This tray holds at least 60 dies, each 7.1 x 10.8 x 0.55 mm, under a loose lid. Datum: centre of the foot plane.

- Nest: foot 101.35 to 101.6 mm square, upper left corner cut at 45 degrees, 5 mm legs.
- Below: drops over a square jig boss, 92.5 mm wide, 1.5 mm high, or over another loaded tray, or over the rim on the lid of the pack beneath, 92.5 mm square and 2 mm high, with a 2.5 mm cut upper left.
- Above: the lid's ceiling rests at 5.5 mm. Its recess is 93 mm square at the mouth, 1.8 mm deep, drafted 2 degrees, with a 2.5 mm cut upper left. It presses with 20 N on a band from 88.4 to 92.4 mm square.

Dies arrive up to 0.15 mm off and must then stay within 0.15 mm. The middle 3 x 5.5 mm of each underside stays untouched and visible from below. Surfaces need 10^4 to 10^11 ohms and meet deionised water. We make 50,000 a year.

Seventy small, sharp-cornered pockets at this volume mean injection moulding, and the resistance range means PC ESD. A 92.5 mm deck stands 2 mm above the rail, deeper than the lid's 1.8 mm recess, so the lid bears on the deck first. Its cut corner keys the lid. The recess below is 93 mm and square at every corner, to take the jig's boss.

Pocket floors, 7.3 x 11 mm, allow 0.1 mm of slide. Walls at 7 degrees over 0.65 mm of depth open the mouth to 0.18 mm a side, enough for the 0.15 mm placing error. A 3.7 x 6.3 mm window clears the middle of the die and leaves a ledge all round. Pockets widen upward and windows downward, so the mould halves meet at the ledges without slides.

Four dishes, 0.8 mm deep at wall crossings, keep the gate pips 0.4 mm below the deck. They lower 16 pocket corners to about 0.3 mm of wall.

CAD program (CadQuery, mm):

```python
"""Tray."""

import math

import cadquery as cq

SIDE = 101.4
INDEX_CUT = 5
STEP = 2  # the tray's deck and the lid's rim, over their rails
DECK = 92.5
DECK_R = 0.5
KEY_CUT = 2.5  # the cut corner of the lid's rim; on the deck and in the lid's recess
RECESS = 93  # takes a deck with 0.25 of play a side
RECESS_DEPTH = STEP - 0.2  # short of the step by both tolerances, so that deck or rim bears first
LEAD_IN_W, LEAD_IN_H = 0.55, 0.7  # steep enough for the tray to slide home by its weight
DRAFT = 2
ROOT_R = 0.3  # inside corners, and the deck's edge that lies in one
TRAY_H = 5.5
TRAY_R = 2
COLUMNS, ROWS = 10, 7
PITCH_X, PITCH_Y = 8.95, 12.75
POCKET_W, POCKET_L, POCKET_DEPTH = 7.3, 11, 0.65
POCKET_DRAFT, POCKET_R = 7, 0.13
WINDOW_W, WINDOW_L, WINDOW_R = 3.7, 6.3, 0.5
LEDGE_Z = TRAY_H - POCKET_DEPTH
DIMPLE_D = 3
DIMPLE_DEPTH = 0.8
PIN_GATE_D, PIN_GATE_H = 1.2, 0.4  # the pip where a gate tears off
DIMPLE_SPAN_X, DIMPLE_SPAN_Y = 6 * PITCH_X, 5 * PITCH_Y


def rounded_rectangle(width, length, radius):
    return cq.Sketch().rect(width, length).vertices().fillet(radius).reset()


def keyed_square(side, cut, radius):
    """A square with its upper left corner cut at 45 degrees and the other three rounded."""
    h = side / 2
    points = [(-h, -h), (h, -h), (h, h), (cut - h, h), (-h, h - cut), (-h, -h)]
    return cq.Sketch().polygon(points).vertices(">X or <Y").fillet(radius).reset()


def nesting_plate(outline, recess, height):
    """Rail and raised deck, with the recess that drops over another deck."""
    rail = cq.Workplane("XY").placeSketch(outline).extrude(height - STEP, taper=DRAFT)
    deck = (
        cq.Workplane("XY", origin=(0, 0, height - STEP))
        .placeSketch(keyed_square(DECK, KEY_CUT, DECK_R))
        .extrude(STEP, taper=DRAFT)
    )
    # Recess, whose ceiling lies on the deck below and shuts its pockets
    room = cq.Workplane("XY").placeSketch(recess).extrude(RECESS_DEPTH, taper=DRAFT)
    plate = rail.union(deck).cut(room)
    # Edges of the ceiling, the deck's foot and the deck's top
    reach = RECESS / 2
    plate = (
        plate.faces("|Z")
        .edges(cq.selectors.BoxSelector((-reach, -reach, RECESS_DEPTH / 2), (reach, reach, height + 1)))
        .fillet(ROOT_R)
    )
    # The lead-in's height is measured along the drafted wall
    draft = math.radians(DRAFT)
    slope = math.degrees(
        math.atan2(LEAD_IN_W + LEAD_IN_H * math.sin(draft), LEAD_IN_H * math.cos(draft))
    )
    mouth = RECESS + 2 * LEAD_IN_W
    lead_in = (
        cq.Workplane("XY")
        .placeSketch(rounded_rectangle(mouth, mouth, DECK_R + LEAD_IN_W))
        .extrude(RECESS_DEPTH / 2, taper=slope)
    )
    return plate.cut(lead_in)


def pocket():
    """The room for one component, from its ledge: the pocket widens upward and the window downward."""
    window = (
        cq.Workplane("YX")
        .placeSketch(rounded_rectangle(WINDOW_L, WINDOW_W, WINDOW_R))
        .extrude(LEDGE_Z - RECESS_DEPTH, taper=-DRAFT)
    )
    return (
        cq.Workplane("XY")
        .placeSketch(rounded_rectangle(POCKET_W, POCKET_L, POCKET_R))
        .extrude(POCKET_DEPTH, taper=-POCKET_DRAFT)
        .union(window)
    )


def dimple():
    """The dish at a wall crossing, from its lowest point, that keeps the pip of a pin gate below the deck."""
    ball_r = (DIMPLE_D**2 / 4 + DIMPLE_DEPTH**2) / (2 * DIMPLE_DEPTH)
    pip = cq.Workplane("XY").cylinder(2 * PIN_GATE_H, PIN_GATE_D / 2)
    return cq.Workplane("XY", origin=(0, 0, ball_r)).sphere(ball_r).cut(pip)


# Square at all four corners, for the boss of a 4 inch waffle jig and the deck of any make of tray
recess = rounded_rectangle(RECESS, RECESS, DECK_R)
tray = nesting_plate(keyed_square(SIDE, INDEX_CUT, TRAY_R), recess, TRAY_H)

pocket_room = pocket().val()
pockets = (
    cq.Workplane("XY", origin=(0, 0, LEDGE_Z))
    .rarray(PITCH_X, PITCH_Y, COLUMNS, ROWS)
    .eachpoint(lambda loc: pocket_room.moved(loc))
)
dimple_room = dimple().val()
dimples = (
    cq.Workplane("XY", origin=(0, 0, TRAY_H - DIMPLE_DEPTH))
    .rarray(DIMPLE_SPAN_X, DIMPLE_SPAN_Y, 2, 2)
    .eachpoint(lambda loc: dimple_room.moved(loc))
)

result = tray.cut(pockets).cut(dimples)
```
